- Job: a small blue window on the right of a toy robot's chest. It glows when a lamp behind the chest wall flashes.
- Datum: centre of a hole in the floor of the chest's recess; x outward from the chest's middle, y up.
- Recess corners: (−2.78, −4.85), (4.32, −1.15), (2.15, 4.85), (−3.81, 1.15) mm, rounded 0.7.
- The floor leans 14.6 degrees outward and 9 degrees upward. A frame stands 1 mm above it.
- The hole runs straight back for 3.7 mm, 3.05 mm across at the floor and 3.13 mm at its far end. The lamp's board lies 3.8 mm behind that end.
- No load but a child's fingernail; it must not come loose.
- 200,000 a year.

Light has to get from behind the wall to the visible face, so the piece is translucent blue polycarbonate, injection moulded in one with its own light guide. That guide is a 3 mm peg. It fills the hole to its far end, 3.7 mm behind the floor, and picks up the lamp's light there.

The same peg holds the piece: 0.05 mm of play at the floor leaves a film for cement, and a lead-in at the tip helps it start. The outline stays 0.1 mm inside the recess all round, with the same 0.7 mm corners.

The plate is 1.5 mm thick, so it stands 0.5 mm above its frame and catches the eye. A 0.35 mm chamfer round the face leaves little edge for a fingernail. The gate goes on the peg's tip, where its scar is out of sight.

CAD program (CadQuery, mm):

```python
"""Right chest insert, where it sits in the robot: X across from the chest's middle, Y up from the ground, Z forward.

It is drawn at +X as the left one, then mirrored. The brief's datum ends up at (-15.4, 129.9, 20.5), with outward along -X.
"""

import cadquery as cq

FAR = 30  # a level well in front of the insert's face
LEAD_IN = 0.3
INSERT = [(12.7, 125.2), (19.6, 128.8), (17.5, 134.6), (11.7, 131)]
INSERT_SEAT = cq.Plane(origin=(15.4, 129.9, 20.5), xDir=(1, 0, -0.26), normal=(0.26, 0.16, 1))
INSERT_T = 1.5
INSERT_PEG_D = 3
INSERT_PEG_END = 16.8


def peg(x, y, z0, z1, d):
    """A round along Z, d across, from z0 down to z1, with a lead-in at z1."""
    return (
        cq.Workplane("XY", origin=(x, y, z1))
        .circle(d / 2)
        .extrude(z0 - z1)
        .faces("<Z")
        .chamfer(LEAD_IN)
    )


def make_left_chest_insert():
    slab = cq.Workplane(INSERT_SEAT).rect(60, 60).extrude(INSERT_T)
    body = (
        cq.Workplane("XY", origin=(0, 0, 15))
        .polyline(INSERT)
        .close()
        .extrude(FAR - 15)
        .edges("|Z")
        .fillet(0.7)
        .intersect(slab)
        .faces(cq.selectors.DirectionMinMaxSelector(INSERT_SEAT.zDir, True))
        .chamfer(0.35)
    )
    seat = INSERT_SEAT.origin
    return body.union(peg(seat.x, seat.y, seat.z + 0.8, INSERT_PEG_END, INSERT_PEG_D))  # the peg leads the lamp's light in


result = make_left_chest_insert().mirror("YZ")
```
